- The live contact pin of a 200 A plug. It is screwed in on site, and replaced when worn.
- Datum: axis X; x = 0 is the middle of the copper lug it screws into.
- Lug: 10.5 mm thick, seat at x = −5.25, threaded through 3/8-16 UNC with a 10 mm countersink. Behind it is a blind pocket, 9 mm across, to x = 9.5.
- Bushing: sprung fingers for a 12.7 mm pin.
- At x = −98.75 the metal ends against a plastic arc follower. The follower's 7 mm glass-fibre rod reaches 19 mm into the probe and is glued, with a 2.5 mm cross pin 8 mm in.
- Tightened with a wire wrench, up to 13.6 N m, through a long socket.
- 3.5 kA for 3 s: at least 42 mm² of pure copper, or more of an alloy.
- 50,000 a year.

Tightening, not current, picks the metal. The thinnest loaded section is the 7.4 mm relief beside the shoulder. At 13.6 N m the preload is about 7.1 kN, or 166 MPa over its 43 mm². If the neck bore the whole torque too, the combined stress would be near 340 MPa. Half-hard pure copper yields at about 250, so the probe is drawn chromium copper. For the short circuit this alloy needs some 47 mm², so the shoulder's contact has to carry part of the current beside the neck.

In front of the thread, a plain 7.5 mm pilot with a tapered tip turns the lug into line before the threads meet, since the fitter cannot see them. A 4 mm cross hole at x = −73 takes the wrench.

The far end is bored 7.1 mm for the rod, which leaves room for glue, and drilled 2.5 mm for the pin. The probe is turned from half-inch rod, so its diameter is already right, and then tinned.

The model, in FreeCAD:

```python
"""Probe."""

import FreeCAD as App
import Part
from FreeCAD import Vector

LUG_FLATS = 10.5
EDGE, DRILL_POINT = 0.5, 0.18  # a 140 degree point is 0.18 diameters long
PROBE_D = 12.7
PROBE_LENGTH = 93.5
SHOULDER_X = -LUG_FLATS / 2
PROBE_END_X = SHOULDER_X - PROBE_LENGTH
THREAD_D = 25.4 * 3 / 8
STUD_X, PILOT_D = 9, 7.5  # the plain pilot turns the lug into line before the thread starts
RELIEF_D, RELIEF, PILOT_TIP_D, PILOT_TAPER, PROBE_EDGE = 7.4, 2.4, 6, 1.3, 0.2
WRENCH_X, WRENCH_HOLE = -73, 4  # for a wire wrench that bends at the right torque
ROD_SEAT = 19
ROD_HOLE = 7.1
PIN_X = PROBE_END_X + 8
PIN_D = 2.5


def outline(*corners):
    """A face in the plane of symmetry through corners (x, z)."""
    points = [Vector(x, 0, z) for x, z in corners]
    return Part.Face(Part.makePolygon(points + points[:1]))


r, stud_r, relief_x, seat_x = PROBE_D / 2, THREAD_D / 2, SHOULDER_X + RELIEF, PROBE_END_X + ROD_SEAT + EDGE
pilot_r, thread_end_x = PILOT_D / 2, SHOULDER_X + LUG_FLATS
profile = outline((seat_x + DRILL_POINT * ROD_HOLE, 0), (seat_x, ROD_HOLE / 2), (PROBE_END_X, ROD_HOLE / 2),
                  (PROBE_END_X, r - PROBE_EDGE), (PROBE_END_X + PROBE_EDGE, r), (SHOULDER_X, r),
                  (SHOULDER_X, RELIEF_D / 2), (relief_x, RELIEF_D / 2), (relief_x, stud_r),
                  (thread_end_x, stud_r), (thread_end_x + stud_r - pilot_r, pilot_r),
                  (STUD_X - PILOT_TAPER, pilot_r), (STUD_X, PILOT_TIP_D / 2), (STUD_X, 0))
probe = profile.revolve(Vector(0, 0, 0), Vector(1, 0, 0), 360)
for x, d in ((WRENCH_X, WRENCH_HOLE), (PIN_X, PIN_D)):
    probe = probe.cut(Part.makeCylinder(d / 2, 2 * PROBE_D, Vector(x, 0, -PROBE_D)))

result = probe
Part.show(result)
```
